Holds one ultrasonic sensor board upright at the edge of a robot's deck, looking out level. The robot has eight, so 1,600 a year are needed.

Datum: on the deck, midway between two M3 screws 16.5 mm apart; forward is the way the sensor looks.
- The screws come up from below. The board's cable goes down through a 7.3 mm deck hole at the datum and must not chafe.
- The deck's edge is 22.5 mm forward in four places and 42 to 47 mm in the other four. The board must clear the deck in all of them.
- Board: 45 x 21 x 1.6 mm, 2.2 mm holes at (19.5, 7.5) and (-19.5, -7.5) from its centre, seen from behind. Two 16 mm sensor cans face forward.
- On its back, 6 mm below centre, a socket and plug stand 6.5 mm high and 6 mm wide. The board sits on 6 mm spacers.
- Height limit: 32 mm.
- Load: the board's few grams and an occasional knock. Visible, indoors.

A knock matters more than the board's weight, so I use 2.5 mm 5052 aluminium, which bends back where a plastic bracket would snap. One laser-cut blank with one 90 degree bend does the job without tooling.

The foot is 18 mm long to the bend, which puts the leg's front face 23 mm forward, just past the nearer deck edge. In the other four places the board stands over the deck. Its centre is 16.5 mm up, so its lower edge is 6 mm above the deck. The leg ends at 26.5 mm.

The plug is 6.5 mm high and the spacers only 6, so the leg has a 7 mm hole behind it. The two board holes are tapped M2 in the leg, so no nuts are needed behind it. A 6.5 mm hole between the foot's screws takes a snap bush that protects the cable. The foot narrows toward the back, to 14 mm. Black powder coat finishes it, with the two M2 holes masked, as the powder would clog their threads.

The part in build123d (millimetres):

```python
"""Upright bracket."""

import math
from build123d import *

CLEAR = {2: 2.2, 2.5: 2.7, 3: 3.4, 4: 4.5, 5: 5.5}  # clearance holes
RANGER_T, RANGER_R, RANGER_SCREW_PITCH, RANGER_CABLE_HOLE, PLUG_HOLE = 2.5, 2.5, 16.5, 6.5, 7
FOOT_W, FOOT_FULL, FOOT_MID, FOOT_TIP, FOOT_BACK = 39, 17, (16, 3), 7, 11
UPRIGHT_FOOT = 18
UPRIGHT_BEND = 90
LEG_L, LEG_STEP, BOARD_UP = 21.5, 2, 11.5
BOARD_L = 45
BOARD_HOLES = [(19.5, 7.5), (-19.5, -7.5)]
RANGER_SOCKET_Y = -6
ON = (Align.CENTER, Align.CENTER, Align.MIN)


def fold(flat, at, width, t, r, angle):
    """A bend that starts at y = at on the plane flat: its section, its axis, and the plane of the flange after it."""
    with BuildSketch(Plane(flat.from_local_coords((0, at, t / 2)), flat.x_dir, flat.y_dir)) as section:
        Rectangle(width, t)
    z = t + r if angle > 0 else -r
    axis = Axis(flat.from_local_coords((0, at, z)), flat.x_dir * math.copysign(1, angle))
    return section.sketch, axis, Plane(flat.location * Pos(0, at, z) * Rot(angle, 0, 0) * Pos(0, 0, -z))


def foot_outline(length, cable_hole):
    with BuildSketch() as foot:
        with BuildLine():
            for s in (1, -1):
                ThreePointArc((s * FOOT_W / 2, FOOT_FULL), (s * FOOT_MID[0], FOOT_MID[1]), (s * FOOT_TIP, -FOOT_BACK))
            Line((FOOT_TIP, -FOOT_BACK), (-FOOT_TIP, -FOOT_BACK))
            Polyline((FOOT_W / 2, FOOT_FULL), (FOOT_W / 2, length), (-FOOT_W / 2, length), (-FOOT_W / 2, FOOT_FULL))
        make_face()
        fillet(foot.vertices().group_by(Axis.Y)[0], 4)
        with GridLocations(RANGER_SCREW_PITCH, 0, 2, 1):
            Circle(CLEAR[3] / 2, mode=Mode.SUBTRACT)
        if cable_hole:
            Circle(RANGER_CABLE_HOLE / 2, mode=Mode.SUBTRACT)
    return foot.sketch


def leg_outline():
    side = [(FOOT_W / 2, 0), (FOOT_W / 2, LEG_STEP - 1), (BOARD_L / 2, LEG_STEP + 1), (BOARD_L / 2, LEG_L)]
    with BuildSketch() as leg:
        Polygon(*side, *[(-x, y) for x, y in side[::-1]], align=None)
        fillet(leg.vertices().group_by(Axis.Y)[-1], 1.5)
    return leg.sketch


def ranger_fold(length, angle):
    return fold(Plane.XY, length, FOOT_W, RANGER_T, RANGER_R, angle)


length = UPRIGHT_FOOT
angle = UPRIGHT_BEND
cable_hole = True

section, axis, leg = ranger_fold(length, angle)
with BuildPart() as bracket:
    extrude(foot_outline(length, cable_hole), RANGER_T, dir=(0, 0, 1))
    revolve(section, axis, angle)
    extrude(leg * leg_outline(), RANGER_T, dir=leg.z_dir)
    with Locations(*[leg.location * Pos(x, BOARD_UP + y) for x, y in BOARD_HOLES]):
        Cylinder(1, RANGER_T, align=ON, mode=Mode.SUBTRACT)  # M2
    with Locations(leg.location * Pos(0, BOARD_UP + RANGER_SOCKET_Y)):
        Cylinder(PLUG_HOLE / 2, RANGER_T, align=ON, mode=Mode.SUBTRACT)

result = bracket.part
```
